Design the motor arm of a tethered training quadcopter, 1,200 a year, cheap enough to replace after a crash. Distances run outward from the frame's centre. The motor, 28 mm across, sits at 110.5 mm on four M3 screws on a 16 mm circle, at 45 degrees to the arm, and pulls up with 15 N; a landing puts 100 N up on the tip. Plates with ears 14 mm wide clamp the arm above and below out to about 37 mm. An M3 screw passes right through at 30.5 mm. Another, at 14.14 mm, ends 4.7 mm above the underside in a broaching nut (head 5.56 x 1.5 mm, shank 4.3 mm), which may not stand proud. Neighbouring arms lie at 90 degrees, round a 10.4 mm square key whose 3.6 mm round-ended tooth reaches 8.6 mm, 0.7 mm left of the arm's axis, looking outward. Motor wires lie on top.

Bending at the 30.5 mm screw sizes this arm. There it is 14.7 mm wide, 11.5 mm net, and in 5.5 mm sheet the chamfered section has about 55 mm³. Thrust gives 15 x 80 / 55 = 22 MPa; the landing gives 173 MPa.

The arm is therefore routed from carbon-epoxy sheet, its outer plies along the arm, with at least 600 MPa in bending: 3.5 times the stress of the landing. Phenolic laminate would make a cheaper spare and carries the thrust, but it breaks at 100 to 150 MPa and does not survive the landing.

The shank narrows on a long arc from 18 to 11 mm as the moment falls, then flares to a pad up to 24 mm wide. The blunt tip ends at 127 mm, beyond the motor, so it touches first. Mitred sides and an offset fork fit the root round the key with 0.2 mm of play, and only with the nut upward. The nut sits in a 6 mm seat 1.8 mm deep, 0.3 mm below the surface. Chamfers of 0.8 mm protect the wires.

The part in build123d (millimetres):

```python
"""Arm."""

from math import cos, radians, sin, sqrt
from build123d import *

ARM_T = 5.5
ARM_CHAMFER = 0.8
LEAD_IN = 0.3
PLAY = 0.2  # between routed edges: key teeth and mitres
M3_CLEAR = 3.2
PRESS_HOLE_D = 4.25  # left sharp for the knurl
DIAGONAL = 221
ARM_ANGLES = (45, 135, 225, 315)
MOTOR_R = DIAGONAL / 2
MOTOR_PCD = 16  # 22xx motor base, 4 x M3 on a 16 mm circle
MOTOR_BORE = 6
MINI_STACK = 20  # the nuts of the four arms lie on a square of this side
POST_R = 30.5  # M3 screw right through the arm, from the frame's centre
NUT_R = MINI_STACK / sqrt(2)
ROOT_HALF = 9  # where the mitres of two arms part
NECK = (87.5, 5.5)  # narrowest place, where the arcs of shank and flare meet
SHOULDER = (103, 10.5)
GUARD = (122.5, 12)
ARM_TIP = 127
ARM_CORNER_R = 1.2
NUT_SEAT_D, NUT_SEAT_DEPTH = 6, 1.8
KEY_HUB = 5.2  # half the width of the key's square hub
KEY_TOOTH_W, KEY_REACH = 3.6, 8.6
KEY_OFFSET = 0.7  # tooth and fork lie off the arm's axis, so that an arm goes home only with its nut up
KEY_R = 1.3


def on_arm(along, across, angle):
    """A point given along and across the arm at that angle."""
    a = radians(angle)
    return along * cos(a) - across * sin(a), along * sin(a) + across * cos(a)


MOTOR_HOLES = [(MOTOR_R + x, y) for x, y in (on_arm(MOTOR_PCD / 2, 0, a) for a in ARM_ANGLES)]


def round_corners(sketch, corners):
    """Fillets the corner of the sketch being built that lies nearest to each x, y, radius."""
    for x, y, r in corners:
        if r:
            fillet(sketch.vertices().sort_by_distance((x, y, 0))[0], r)


def arm_outline():
    hub, fork = KEY_HUB + PLAY / 2, (KEY_TOOTH_W + PLAY) / 2
    mitre = PLAY / sqrt(2)
    root, prong = (ROOT_HALF + mitre, ROOT_HALF), (hub, hub - mitre)
    with BuildSketch() as outline:
        with BuildLine():
            Polyline((hub, 0), prong, root)
            TangentArc(NECK, root, tangent=(-1, 0))
            TangentArc(NECK, SHOULDER, tangent=(1, 0))
            Polyline(SHOULDER, GUARD, (ARM_TIP, 0))
            mirror(about=Plane.XZ)
        make_face()
        with Locations((0, KEY_OFFSET)):
            SlotOverall(2 * KEY_REACH + PLAY, 2 * fork, mode=Mode.SUBTRACT)
        corners = [(prong, KEY_R), (root, ARM_CORNER_R), (SHOULDER, ARM_CORNER_R), (GUARD, ARM_CORNER_R)]
        round_corners(outline, [(hub, KEY_OFFSET + side * fork, KEY_R) for side in (1, -1)])
        round_corners(outline, [(x, side * y, r) for (x, y), r in corners for side in (1, -1)] + [(ARM_TIP, 0, ARM_CORNER_R)])
    return outline.sketch


def rims(part):
    """The outer edges of a flat part's two faces."""
    faces = part.faces().sort_by(Axis.Z)
    return faces[0].outer_wire().edges() + faces[-1].outer_wire().edges()


with BuildPart() as arm:
    extrude(arm_outline(), ARM_T, dir=(0, 0, 1))
    chamfer(rims(arm), ARM_CHAMFER)
    with Locations((0, 0, ARM_T)):
        with Locations((MOTOR_R, 0)):
            Hole(MOTOR_BORE / 2)
        with Locations(*MOTOR_HOLES, (POST_R, 0)):
            Hole(M3_CLEAR / 2)
        with Locations((NUT_R, 0)):  # seat of the press nut
            CounterBoreHole(PRESS_HOLE_D / 2, NUT_SEAT_D / 2, NUT_SEAT_DEPTH)
    circles = arm.edges().filter_by(GeomType.CIRCLE).filter_by(lambda e: abs(e.arc_center.X - NUT_R) < PLAY)
    chamfer(circles.sort_by(Axis.Z)[-1], LEAD_IN)

result = arm.part
```
